- A fixed steel pin, 2.5 mm across and hardened, stands in an aluminium deck and carries gears. This part holds the pin's foot.
- Seat in the deck: 4.0 mm bore, 1.6 mm deep from the deck's face. The pin goes down to the seat's floor.
- The lowest gear runs round the pin at up to 5,900 rpm. Its underside must lie 0.3 mm above the deck and needs something to run on; its centre is a steel pinion end 4.31 mm across.
- At stall the pin's foot pushes sideways with about 240 N. The pin must neither turn nor climb.
- Greased. 5,000 a year.

Two jobs meet here: gripping a still pin, and carrying a gear that spins on top. Phosphor bronze does both, because hardened steel runs on it without seizing and it yields a little in a press fit.

The body is 4.02 mm across for a 4.0 mm seat. The bore is 2.48 mm for a 2.5 mm pin. The body thus has 0.02 mm of interference in its seat. Pressing it in closes the bore by about 0.01 mm, to 2.47 mm, so the pin, which goes in afterwards, meets about 0.03 mm; the bronze yields to let it in and grips it.

A flange 5 mm across and 0.3 mm thick sets the gear's height and takes its thrust; it is wider than the pinion's end. The body is 1.4 mm long in a seat of 1.6 mm, so the flange always lands on the deck first. Between the chamfers of pin and bore, 240 N on 2.5 x 1.4 mm is 69 MPa, which the bronze bears.

Every face is round, so it is turned from bar.

CAD program (CadQuery, mm):

```python
"""Deck bush."""

import cadquery as cq

EDGE = 0.2  # broken edges
PRESS = 0.02
GEAR_EDGE = 0.1
PIN_D = 2.5
BUSH_D = 4
BUSH_FLANGE_D = 5
BUSH_FLANGE_T = 0.3
DECK_BUSH_L, DECK_BUSH_BORE = 1.4, PIN_D - PRESS  # it grips the centre pin

length = DECK_BUSH_L
bore = DECK_BUSH_BORE

bush = (
    cq.Workplane("XY")
    .circle(BUSH_FLANGE_D / 2)
    .extrude(BUSH_FLANGE_T)
    .faces("<Z")
    .workplane()
    .circle((BUSH_D + PRESS) / 2)
    .extrude(length)
    .faces("<Z")
    .edges()
    .chamfer(GEAR_EDGE)
    .faces(">Z")
    .workplane()
    .hole(bore)
    .faces(">Z")
    .edges(cq.selectors.RadiusNthSelector(0))
    .chamfer(EDGE)
)

result = bush
```
